On the rover's front wheels the tyre is clamped, not glued. This ring holds the bead on the side toward the body; 600 a year.

Start from the rim's end face, with distances outward from it. A lip on the rim, 46.8 mm in diameter, stands out by 3.5 mm. The tyre's bead is 2.5 mm thick and has a bore of 60 mm; its sidewall begins at a diameter of 66. Behind the bead, 2 mm inside the end face, is the end of a spacer tube, 61 inside and 64 outside.

Six M2.5 screws come through the rim from the far side on a 54 mm circle, and their tips reach 3.5 mm past the end face. A tool can hardly get at this side once the wheel is on the rover. The drive puts 1.15 N m through the beads.

The ring must press a bead evenly all round and take the thread of six screws. I turn it from 6061-T6 tube, which wastes little metal, and drill and tap the holes in a jig.

Its outside is 65 mm: it covers the whole end of the spacer tube and still fits inside the sidewall's 66. Its bore of 47 mm sits on the rim's lip with 0.2 mm of play and so centres it. The flat face stops on the rim, which leaves 2 mm for a bead of 2.5. The squeeze is thus set by the parts and not by the fitter's hand.

The torque asks for about 1,150 / 31 = 37 N of grip, shared by two beads.

The ring is 4 mm thick and tapped right through. The screws then have 3.5 mm of thread, 1.4 times their diameter, and end 0.5 mm below the outer face. No nuts are needed on the hidden side. The outer face has a 0.5 mm chamfer round its edge, next to the tyre's sidewall.

The part in CadQuery (millimetres):

```python
"""Inner bead ring."""

import cadquery as cq

RING_D = 65
RING_BORE = 47
RING_T = 4
RING_PCD = 54


def turned(*points):
    """Round piece from its half section, as (radius, z)."""
    return cq.Workplane("XZ").polyline(points).close().revolve(360, (0, 0), (0, 1))


def bead_ring():
    outer, inner = RING_D / 2, RING_BORE / 2
    return turned(
        (inner, 0),
        (outer, 0),
        (outer, RING_T - 0.5),
        (outer - 0.5, RING_T),
        (inner + 0.3, RING_T),
        (inner, RING_T - 0.3),
    )


holes = (
    cq.Workplane("XY")
    .polarArray(RING_PCD / 2, 0, 360, 6)
    .circle(1.25)  # M2.5
    .extrude(RING_T)
)

result = bead_ring().cut(holes)
```
